This part stands on the paper, guides a self-inking stamp's moving parts, and lets the user see the target. Heights are from the paper, distances from the middle. A 3 mm axle descends from 28.2 to 5.4 mm, and must stop 0.8 mm higher if the pad is missing. Its text carrier (swing radius 11.3 mm) must turn 180°, but stay upright for the first and last 3 mm. Each carrier end has a 4.9 mm hub and a 4.9 mm pin 5 mm below it, both out to 26.9 mm, and 3 mm horns 5.5 mm either side, out to 25.3 mm. An ink tray, 51 x 28.4 x 8 mm, slides in from the front, top at 41 mm; its lowest 1.8 mm are runners, 54.6 mm wide overall, with a springy bead midway on each end, 2.4 mm wide and out to 27.9 mm, that must click into the base. Above it stands a 12 N spring, 11.4 mm inside. The cover's ribs slide 29.9 and 15 mm out; it lands at 55 mm with up to 200 N. Lock teeth 10 mm wide must reach at least 1.3 mm into the ends, under edges at 41.3 and 22.3 mm. Yearly need: 500,000.

The user has to see through it, so it is clear polycarbonate, moulded with slides for the ends and the tray's tunnel. Rails 5.2 mm apart inside each end wall give hub and pin 0.15 mm a side. The axle runs in a slot through the wall, whose closed top stops it at 29 mm.

Two lobes stand 4.3 mm in front of the slot's centre. The horn meets the upper one after 3.9 mm of travel, so the carrier leaves the pad before it turns. Between them a pocket 6.8 mm high takes the pin, with 1.9 mm to spare for a carrier that comes down tilted. It opens through the wall, so the end slide can form it.

The tunnel is 55 x 8.3 mm, with a finger scallop at the back. A cross-shaped post, 10.8 mm wide, guides the spring. The long walls stop at 49 mm, while the ends rise to 55 mm as ears, which lengthen the cover's guide and take its landing. The lock notches have sloping floors, so a tooth rides out of the upper one when the stamp is pressed.

CAD program (FreeCAD, mm):

```python
"""Base."""

import FreeCAD as App
import Part
from FreeCAD import Vector
from math import atan2, copysign, cos, pi, radians, remainder, sin, sqrt, tan

DRAFT, PLAY = 0.5, 0.2
BASE_X, BASE_Y, BASE_H = 29.7, 14.8, 49
BASE_FLAT_X, BASE_CORNER_Y = 23.5, 12.6
BASE_WALL, BASE_END_WALL = 1.7, 2.3
EAR_W, EAR_Z = 21, 55
REBATE_X, REBATE_H, REBATE_DEPTH = 25.3, 1, 0.3
MARK_W, MARK_H = 0.45, 3.6
TUNNEL_X, SILL_Z, ROOF_Z = 27.5, 32.7, 41
SCALLOP_R, SCALLOP_DEPTH, KEY_Z = 14, 6.5, 35.5
ROOF_X, ROOF_T, ROOF_RIB_X, ROOF_RIB_H = 22.5, 1.6, 12, 4
SLOT_W, SLOT_Z, RAIL_W, RAIL_X, RAIL_Y = 5.2, 1.8, 1.4, 25.6, 3.2
CAM_Y, CAM_H, CAM_R = 9.7, 12.6, 3.5
POCKET_Y, POCKET_H, MOUTH_Y, MOUTH_H, MOUTH_R = 8.2, 6.8, 4, 10, 1.5  # room for one end of a tilted carrier to lead the other
LOBE_X, LOBE_Y, LOBE_D = 23.7, 4.3, 3.4
NOTCH_X, NOTCH_W, NOTCH_H, NOTCH_RAMP = 28, 11.3, 5.6, 2
POST_W, SPRUE_D = 10.8, 3
RIB_T, WEB_T, ROOT_R, LEAD_IN = 1.3, 1, 0.4, 0.5
TRAY_H = 8
TRAY_FLOOR = 1.4
RUNNER_H = 1.8
DETENT_W = 2.5
PAD_T = 6
DIE_T = 2.3
FILM_T = 0.2
TRAY_Z = ROOF_Z - TRAY_H
PAD_Z = ROOF_Z - TRAY_FLOOR - PAD_T
DIE_OFFSET = 5.4  # axle to printing face
RIM_H = 0.6
AXLE_D = 3
HUB_D = 4.9
GUIDE_DROP = 5
SEAT_Z = DIE_OFFSET - DIE_T - FILM_T
PIVOT_Z, CAM_Z = PAD_Z - DIE_OFFSET, PAD_Z / 2
BEDDING = 0.8
ENTRY_LIFT = ROOF_Z - PLAY / 2 - RIM_H - SEAT_Z - PIVOT_Z  # the carrier goes in through the tunnel, this far above its place
ENTRY_Z = PIVOT_Z + ENTRY_LIFT - GUIDE_DROP - HUB_D / 2 - PLAY
ROCKER_Z = 38.4
ROCK = 18
BACK_X = -1.5
TOOTH_Z = 6.7
PAD_LOCK = 3
CLEANING_LOCK = 22
CATCH_Z = ROCKER_Z + TOOTH_Z * cos(radians(ROCK)) + BACK_X * sin(radians(ROCK))
SPRING_Z = ROOF_Z + ROOF_T


def outline(arcs, grow=0, z=0):
    """Closed wire, counterclockwise, of arcs (x, y, radius, start, end) and the lines between them, grown all round.

    An arc that runs clockwise rounds an inner corner; one with start = end is a sharp square corner.
    """
    runs = []
    for x, y, r, start, end in arcs:
        if start == end:
            r = grow * sqrt(2)
        else:
            r += grow if end > start else -grow
        runs.append([Vector(x + r * cos(a), y + r * sin(a), z) for a in (start, (start + end) / 2, end)])
    edges = []
    for run, following in zip(runs, runs[1:] + runs[:1]):
        if run[0].distanceToPoint(run[2]) > 1e-6:
            edges.append(Part.Arc(*run).toShape())
        if run[2].distanceToPoint(following[0]) > 1e-6:
            edges.append(Part.LineSegment(run[2], following[0]).toShape())
    return Part.Wire(edges)


def drafted(arcs, z, height, taper=DRAFT, grow=0):
    """Solid on an outline that narrows away from z."""
    end = grow - abs(height) * tan(radians(taper))
    return Part.makeLoft([outline(arcs, grow, z), outline(arcs, end, z + height)], True, True)


def rect(x, y, length, width):
    """Outline of a rectangle round x, y."""
    return [
        (x + i * length / 2, y + j * width / 2, 0, atan2(j, i), atan2(j, i))
        for i, j in ((1, 1), (-1, 1), (-1, -1), (1, -1))
    ]


def rounding(before, corner, after, r):
    """Arc that rounds a corner of a path."""
    heading = atan2(corner[1] - before[1], corner[0] - before[0])
    turn = remainder(atan2(after[1] - corner[1], after[0] - corner[0]) - heading, 2 * pi)
    square = copysign(pi / 2, turn)
    reach = r * tan(abs(turn) / 2)
    x = corner[0] - reach * cos(heading) + r * cos(heading + square)
    y = corner[1] - reach * sin(heading) + r * sin(heading + square)
    return x, y, r, heading - square, heading - square + turn


def prism(points, direction):
    """Solid on a polygon."""
    return Part.Face(Part.makePolygon(points + points[:1])).extrude(direction)


def stand(shape, x):
    """Turn a shape drawn flat into the YZ plane, at x."""
    shape.Placement = App.Placement(Vector(x, 0, 0), App.Rotation(Vector(1, 1, 1), 120))
    return shape


def base_plan(wall=0, end_wall=0):
    """Footprint of the base: long walls that bow in toward flat ends."""
    x, y, corner_y = BASE_X - end_wall, BASE_Y - wall, BASE_CORNER_Y - wall / 2
    dx, dy = x - BASE_FLAT_X, y - corner_y
    bow_r = (dx**2 + dy**2) / (2 * dy)
    bow_y = y - bow_r
    r = 0.8
    round_x = x - r
    rise = sqrt((bow_r - r) ** 2 - (round_x - BASE_FLAT_X) ** 2)
    round_y = bow_y + rise
    a = atan2(rise, round_x - BASE_FLAT_X)
    return [
        (round_x, round_y, r, 0, a),
        (BASE_FLAT_X, bow_y, bow_r, a, pi / 2),
        (-BASE_FLAT_X, bow_y, bow_r, pi / 2, pi - a),
        (-round_x, round_y, r, pi - a, pi),
        (-round_x, -round_y, r, pi, pi + a),
        (-BASE_FLAT_X, -bow_y, bow_r, pi + a, 3 * pi / 2),
        (BASE_FLAT_X, -bow_y, bow_r, 3 * pi / 2, 2 * pi - a),
        (round_x, -round_y, r, 2 * pi - a, 2 * pi),
    ]


def cam_track():
    """The axle's slot through the right end wall, whose top ends the return, and the flared pocket that the guide pin swings into."""
    top = PIVOT_Z + BEDDING + AXLE_D / 2
    side = SLOT_W / 2
    flank = [(-side, MOUTH_H / 2), (-MOUTH_Y, POCKET_H / 2), (-POCKET_Y, POCKET_H / 2)]
    flank += [(y, -z) for y, z in reversed(flank)]
    path = [(-side, top - side)] + [(y, CAM_Z + z) for y, z in flank] + [(-side, SLOT_Z + side)]
    arcs = [(0, SLOT_Z + side, side, pi, 2 * pi), (0, top - side, side, 0, pi)]
    arcs += [rounding(*corner, MOUTH_R) for corner in zip(path, path[1:], path[2:])]
    # true to size at the rails, and wider toward the outside
    track = drafted(arcs, 0, BASE_X - ROOF_X, -DRAFT, -(RAIL_X - ROOF_X) * tan(radians(DRAFT)))
    return stand(track, ROOF_X)


def tunnel():
    """The tray's way through the base."""
    flare = BASE_Y * tan(radians(DRAFT))
    wide = TUNNEL_X + flare
    way = prism(
        [
            Vector(x, y, SILL_Z)
            for x, y in (
                (-wide, -BASE_Y),
                (wide, -BASE_Y),
                (TUNNEL_X, 0),
                (wide, BASE_Y),
                (-wide, BASE_Y),
                (-TUNNEL_X, 0),
            )
        ],
        Vector(0, 0, ROOF_Z - SILL_Z),
    )
    # at the back, a scallop for the finger that pushes the tray out
    scallop = Part.makeCylinder(
        SCALLOP_R, BASE_Y, Vector(0, 0, SILL_Z - SCALLOP_DEPTH + SCALLOP_R), Vector(0, 1, 0)
    ).common(
        Part.makeBox(2 * SCALLOP_R, BASE_Y, SCALLOP_DEPTH, Vector(-SCALLOP_R, 0, SILL_Z - SCALLOP_DEPTH))
    )
    # and a notch that lets the carrier in
    notch = prism(
        [
            Vector(ROOF_X, 0, ENTRY_Z),
            Vector(TUNNEL_X, 0, ENTRY_Z),
            Vector(wide, BASE_Y, ENTRY_Z),
            Vector(ROOF_X - flare, BASE_Y, ENTRY_Z),
        ],
        Vector(0, 0, SILL_Z - ENTRY_Z),
    )
    return way.multiFuse([scallop, notch])


base = drafted(base_plan(), 0, EAR_Z)
base = base.cut(drafted(base_plan(BASE_WALL, BASE_END_WALL), 0, ROOF_Z))
# above the cams the walls open upward, round the roof
upper = drafted(
    base_plan(BASE_WALL, BASE_END_WALL), CAM_Z, EAR_Z, -DRAFT, -CAM_Z * tan(radians(DRAFT))
).cut(Part.makeBox(2 * ROOF_X, 2 * BASE_Y, SPRING_Z, Vector(-ROOF_X, -BASE_Y, 0)))
base = base.cut(upper)

# the right half, mirrored further on
base = base.common(Part.makeBox(2 * BASE_X, 4 * BASE_Y, 4 * EAR_Z, Vector(0, -2 * BASE_Y, -2 * EAR_Z)))

# the end walls rise on as ears, which lengthen the guide
for y in (-EAR_W / 2 - BASE_Y, EAR_W / 2):
    base = base.cut(Part.makeBox(2 * BASE_X, BASE_Y, EAR_Z, Vector(-BASE_X, y, BASE_H)))

# rebate round the ends of the rim
rim = Part.Face(outline(base_plan(REBATE_DEPTH, REBATE_DEPTH))).extrude(Vector(0, 0, REBATE_H))
base = base.cut(
    Part.makeBox(BASE_X, 4 * BASE_Y, REBATE_H, Vector(REBATE_X, -2 * BASE_Y, 0)).cut(rim)
)

for end in (SILL_Z, 0):  # rails guide hub and guide pin; the tray slides over them
    for y in (-RAIL_Y, RAIL_Y):
        rail = rect((RAIL_X + NOTCH_X) / 2, y, NOTCH_X - RAIL_X, RAIL_W)
        base = base.fuse(drafted(rail, CAM_Z, end - CAM_Z))
base = base.cut(tunnel())

# cam
cam = Part.makeBox(
    NOTCH_X - RAIL_X - PLAY, CAM_Y + 1, CAM_H, Vector(RAIL_X + PLAY, -CAM_Y, CAM_Z - CAM_H / 2)
)
cam = cam.makeFillet(CAM_R, [e for e in cam.Edges if e.BoundBox.XLength > 1 and e.BoundBox.YLength < 1 and e.BoundBox.ZLength < 1])
base = base.fuse(cam)

# the pocket parts this into the two lobes
reach = (SLOT_W + LOBE_D) / 2
lobes = outline(
    [(-LOBE_Y, CAM_Z + reach, LOBE_D / 2, 0, pi), (-LOBE_Y, CAM_Z - reach, LOBE_D / 2, pi, 2 * pi)]
)
base = base.fuse(stand(Part.Face(lobes).extrude(Vector(0, 0, NOTCH_X - LOBE_X)), LOBE_X))
base = base.cut(cam_track()).removeSplitter()
mouth = []
for edge in base.Edges:
    c = edge.CenterOfMass
    if c.x > BASE_X - LEAD_IN and abs(c.y) < CAM_Y and SLOT_Z < c.z < SILL_Z:
        mouth.append(edge)
base = base.makeChamfer(ROOT_R, mouth)

for lock in (PAD_LOCK, CLEANING_LOCK):  # lock notches; pressed on, the tooth rides out
    z = CATCH_Z - lock
    base = base.cut(
        prism(
            [
                Vector(BASE_X, -NOTCH_W / 2, z),
                Vector(NOTCH_X, -NOTCH_W / 2, z),
                Vector(NOTCH_X, -NOTCH_W / 2, z + NOTCH_RAMP - NOTCH_H),
                Vector(BASE_X, -NOTCH_W / 2, z - NOTCH_H),
            ],
            Vector(0, NOTCH_W, 0),
        )
    )

# the upper notch is open to the tunnel; under it, a window for the tray's bead
base = base.cut(
    Part.makeBox(
        BASE_X - RAIL_X,
        NOTCH_W,
        NOTCH_H - NOTCH_RAMP,
        Vector(RAIL_X, -NOTCH_W / 2, CATCH_Z - PAD_LOCK - NOTCH_H + NOTCH_RAMP),
    )
)
base = base.cut(
    Part.makeBox(
        BASE_X - RAIL_X, DETENT_W, TRAY_Z + RUNNER_H + PLAY - SILL_Z, Vector(RAIL_X, -DETENT_W / 2, SILL_Z)
    )
)

# a key across that notch stops the tooth, and bars a tray that is upside down
base = base.fuse(
    Part.makeBox(
        NOTCH_X - RAIL_X - PLAY, WEB_T, SPRING_Z - KEY_Z, Vector(RAIL_X + PLAY, -RAIL_Y - WEB_T / 2, KEY_Z)
    )
)

# rib across the roof
base = base.fuse(drafted(rect(ROOF_RIB_X, 0, RIB_T, 2 * BASE_Y - BASE_WALL), SPRING_Z, ROOF_RIB_H))
base = base.removeSplitter()
base = base.fuse(base.mirror(Vector(0, 0, 0), Vector(1, 0, 0))).removeSplitter()

# cross-shaped spring post
core_r = SPRUE_D / 2 + 0.25
arm = ROOF_T / 2
root = sqrt(core_r**2 - arm**2)
a = atan2(arm, root)
post = []
for turn in (0, pi / 2, pi, 3 * pi / 2):
    for x, y, r, start, end in (
        (POST_W / 2, -arm, 0, -pi / 4, -pi / 4),
        (POST_W / 2, arm, 0, pi / 4, pi / 4),
        (root, arm, 0, 3 * pi / 2, pi + a),
        (0, 0, core_r, a, pi / 2 - a),
        (arm, root, 0, 3 * pi / 2 - a, pi),
    ):
        post.append(
            (
                x * cos(turn) - y * sin(turn),
                x * sin(turn) + y * cos(turn),
                r,
                start + turn,
                end + turn,
            )
        )
# the inner corners start as good as sharp and grow rounder toward the top
base = base.fuse(drafted(post, SPRING_Z, EAR_Z - SPRING_Z, 1, -0.001))

# centre marks to aim by
mark = MARK_W / sqrt(2)
for y in (-BASE_Y, BASE_Y):
    base = base.cut(
        prism(
            [Vector(mark, y, 0), Vector(0, y + mark, 0), Vector(-mark, y, 0), Vector(0, y - mark, 0)],
            Vector(0, 0, MARK_H),
        )
    )

result = base.removeSplitter()
Part.show(result)
```
